A toy's gearbox sends part of its drive upward through this gear, to a display of slow gears. Heights are from its underside, in mm.

- It turns freely on an upright steel shaft of diameter 2, over a boss of radius 2.4 that ends at -0.1. Shaft and boss turn together at 495 rpm, the same way as the gear, and the shaft is borne below and above the gear.
- Driver: 10 teeth, module 0.5, shifted +0.25, axis 14.5 away, heights -0.8 to 2.5. Reduction 4.8:1.
- A fixed sleeve, bore 10.72, heights 2.2 to 7.2, is there to bear it.
- It drives a crown of 14 teeth, module 1, on a level axis at height 18.9, with a reduction of 1.75:1. The crown's teeth lie at heights 10.7 to 12.3, their tips 3.35 and their roots 5.7 from the shaft's axis. The crown floats 0.25 endwise.
- 84 rpm. 107 mN m in running and 366 in a jam, before losses.
- 200,000 a year.

The driver sits low and the crown high, so this becomes a tall gear: 48 fine teeth at the foot, a hub, and 8 coarse teeth at the top. I mould it in one piece of acetal.

The hub is 10.4 mm across at its upper end and runs in the sleeve with 0.07 to 0.13 mm of play to a side. The bore has only 0.05 on the shaft, so the shaft takes most of the crown's side push and keeps the gear upright, while the sleeve steadies its foot. A solid hub would sink and go out of round as it cools, so a ring-shaped hollow runs up from below and stops 1.6 mm under the coarse teeth.

Those teeth are shifted outward by 0.4 modules for strength and cut deep, with a root radius of 2.85 mm. That leaves 0.5 mm to the crown's tips, more than its float. They run from 9.6 to 13.2 mm, past the crown at both ends.

In running, a tooth sees 107 / 4 = 27 N at most. Without a clutch, a jam could bring 91 N. At a tooth's tip it would be 366 / 5.15 = 71 N on a lever of 2.3 mm, and the root, 1.31 thick and 3.6 long, would see 6 × 71 × 2.3 / (3.6 × 1.31²) = 159 MPa, 2.4 times the 65 or so at which acetal yields.

So a clutch must slip above the 107 mN m of running, and below the 366 × 65 / 159 = 150 at which the coarse teeth yield. I ask the driver's designer for it, because the torque there is 4.8 times smaller. The driver's 10 teeth stand on a wheel that also drives the shaft, so the clutch goes between those teeth and that wheel, and the shaft keeps its drive. The limits there are 107 / 4.8 = 22 and 150 / 4.8 = 31 mN m. I ask for 27, which brings 27 × 4.8 = 130 to this gear, and keeps its coarse teeth to 56 MPa.

Plain friction strays too far for that. Instead, three acetal bars across the driver's wheel can each hold a nose in a notch round the foot of the 10 teeth, and the noses click over in a jam. A bar is 0.48 mm thick, 1.2 high and 10 long, and held at both ends. To let its nose out it bends by 0.3, which takes 16 × 2700 × 1.2 × 0.48³ × 0.3 / 10³ = 1.72 N, with 2700 MPa for acetal's stiffness. On flanks of 45° with a friction of 0.2, the push round the foot is 1.5 times that. At a radius of 3.5 mm the clutch slips at 3 × 1.5 × 1.72 × 3.5 = 27 mN m. A friction of 0.15 or 0.25 makes it 24 or 30, which is still within the limits. But a bar 0.02 thicker adds 13 %, so the slip must be measured on the first shots, and the bars trimmed in the mould to suit. The bars are strained by about 2 %, which acetal stands again and again.

The driver's wheel lies 0.8 mm under this gear, and a rim 0.4 high on it keeps it from lifting off. The 10 teeth stay where they are, so this gear keeps its shape. The price is a second mould for the driver and one more piece to fit.

The model, in FreeCAD:

```python
"""Take-off gear, with its underside at z = 0. Runs free on the shaft, within the fixed sleeve; its coarse pinion drives the crown.

HIGH_DECK (the gear's underside) and TAKE_OFF_PINION_Z are heights above the toy's floor.
"""

import math
import FreeCAD as App
import Part
from FreeCAD import Vector

DRAFT = 0.7
WALL = 1.6
MODULE, BACKLASH = 1, 0.25
FINE, FINE_BACKLASH = 0.5, 0.12
PINION, PINION_SHIFT, PINION_ADDENDUM = 8, 0.4, 0.75
TAKE_OFF_WHEEL = 48
SHIFT = 0.25
DEEP_DEDENDUM = 1.55
SHAFT_D = 2
PLAY = 0.05
RUN_R = SHAFT_D / 2 + PLAY
HIGH_DECK = 23.6
GEAR_W = 2
TAKE_OFF_HUB_R, TAKE_OFF_PINION_Z = 5.2, (33.2, 36.8)


def polar(radius, angle):
    return Vector(radius * math.cos(math.radians(angle)), radius * math.sin(math.radians(angle)), 0)


def lean(length):
    return length * math.tan(math.radians(DRAFT))


def spur(module, teeth, backlash, shift=0, addendum=1, dedendum=1.25):
    """An involute gear of 20 degrees with a tooth on +x; it takes half of the backlash."""
    pressure = math.radians(20)
    pitch_r = module * teeth / 2
    base_r, tip_r, root_r = pitch_r * math.cos(pressure), pitch_r + module * (shift + addendum), pitch_r + module * (shift - dedendum)
    thickness = module * (math.pi / 2 + 2 * shift * math.tan(pressure)) - backlash / 2

    def flank(radius, at, hand):
        roll = math.acos(min(1, base_r / radius))
        half = thickness / (2 * pitch_r) + math.tan(pressure) - pressure - math.tan(roll) + roll
        return polar(radius, at + hand * math.degrees(half))

    low_r = max(base_r, root_r)
    mid_r = 0.6 * low_r + 0.4 * tip_r
    edges = []
    for at in (360 * k / teeth for k in range(teeth)):
        if low_r > root_r:
            edges.append(Part.LineSegment(flank(root_r, at, -1), flank(low_r, at, -1)).toShape())
        edges.append(Part.Arc(*(flank(r, at, -1) for r in (low_r, mid_r, tip_r))).toShape())
        edges.append(Part.LineSegment(flank(tip_r, at, -1), flank(tip_r, at, 1)).toShape())
        edges.append(Part.Arc(*(flank(r, at, 1) for r in (tip_r, mid_r, low_r))).toShape())
        if low_r > root_r:
            edges.append(Part.LineSegment(flank(low_r, at, 1), flank(root_r, at, 1)).toShape())
        edges.append(Part.Arc(flank(root_r, at, 1), polar(root_r, at + 180 / teeth), flank(root_r, at + 360 / teeth, -1)).toShape())
    return Part.Face(Part.Wire(edges))


def pinion(module, backlash, dedendum=1.25):
    return spur(module, PINION, backlash, PINION_SHIFT, PINION_ADDENDUM, dedendum)


def hole(radius, length, lead=0.2):
    """A bore for a 2 mm shaft, with a lead-in at both ends."""
    bore = Part.makeCylinder(radius, length - 2 * lead, Vector(0, 0, lead))
    return bore.multiFuse([
        Part.makeCone(radius + lead, radius, lead),
        Part.makeCone(radius, radius + lead, lead, Vector(0, 0, length - lead)),
    ])


teeth_z, top = (z - HIGH_DECK for z in TAKE_OFF_PINION_Z)
hub_h = teeth_z - GEAR_W
groove_h = teeth_z - WALL

gear = spur(FINE, TAKE_OFF_WHEEL, FINE_BACKLASH, -SHIFT).extrude(Vector(0, 0, GEAR_W))
hub = Part.makeCone(TAKE_OFF_HUB_R + lean(hub_h), TAKE_OFF_HUB_R, hub_h, Vector(0, 0, GEAR_W))
teeth = pinion(MODULE, BACKLASH, DEEP_DEDENDUM).extrude(Vector(0, 0, top - teeth_z))
teeth.translate(Vector(0, 0, teeth_z))
gear = gear.fuse(hub).fuse(teeth).removeSplitter()

groove = Part.makeCone(4, 3.85, groove_h).cut(Part.makeCone(2.2, 2.35, groove_h))
gear = gear.cut(groove).cut(hole(RUN_R, top))

result = gear.removeSplitter()
Part.show(result)
```
